- Keeps the wires on the flank of a drone's battery pack in their own lanes, so that they can't cross or chafe. Seven a pack: 2,800 a year.
- The wires lie on an insulating sheet over the cells' terminals. Heights count from that sheet, and lanes from the middle row of cells, up positive.
- Lanes: wires 1.0 across at -4.5 and -7; at +6 a power lead 2.8 across, or a button lead of 1.6 beside another thin wire.
- The case's wall closes over them 5.4 above the sheet. Between -8.86 and +10.96 there is room at that height, but the wall's inside corners are rounded by 0.65.
- The wires are already soldered at one end and lie on the sheet when the comb is fitted by hand and glued to the sheet.
- Vibration, some warmth; neighbouring wires differ in voltage, and nothing may feed a fire.

The comb goes on after the wires, so it is open toward the sheet and is set down astride them. Nothing has to be threaded through it.

It is a flat profile, 18.2 long and 2 thick, milled with a 1 mm cutter from flame-retardant polycarbonate sheet, which insulates. A laser would char its edges, and char can conduct from wire to wire. No mould is needed for so small a piece.

Each slot is as deep as it is wide: 1.2 for the thin wires and 3 for the power lead. That is 0.2 more than the wire, so the sheet closes the lane without pinching. Their inner corners are rounded by 0.5.

The teeth between and beside the thin lanes are 1.3 and 1.1 wide. Above the power lead 2.2 of material holds the comb together.

At 5.2 high it stands 0.2 under the case's wall, which keeps it from lifting off the wires even if its fixing lets go.

Its lower outer corner, at -8.7, is rounded by 1. A square one would run about 0.01 into the rounding inside the wall; this one leaves over 0.15 there.

The model, in CadQuery:

```python
"""Lead comb. Stands on the insulating sheet at x = 0; heights run along +X, lanes along Z from the middle row of cells."""

import cadquery as cq

COMB_T = 2
COMB_H = 5.2
COMB_V = (-8.7, 9.5)
COMB_ROUND = 1  # the lower outer corner, clear of the rounding inside the case's wall
TAP_LANES = (-4.5, -7)
TAP_SLOT = 1.2
MAIN_LANE = 6
MAIN_SLOT = 3

low, high = COMB_V
comb = (
    cq.Workplane("XZ")
    .moveTo(COMB_H / 2, (low + high) / 2)
    .rect(COMB_H, high - low)
    .extrude(COMB_T / 2, both=True)
    .edges(">X and <Z")
    .fillet(COMB_ROUND)
)

for lane, wide in (*((lane, TAP_SLOT) for lane in TAP_LANES), (MAIN_LANE, MAIN_SLOT)):
    slot = (
        cq.Workplane("XZ")
        .moveTo(wide / 2, lane)
        .rect(wide, wide)
        .extrude(COMB_T / 2, both=True)
        .edges("|Y and >X")
        .fillet(0.5)
    )
    comb = comb.cut(slot)

result = comb
```
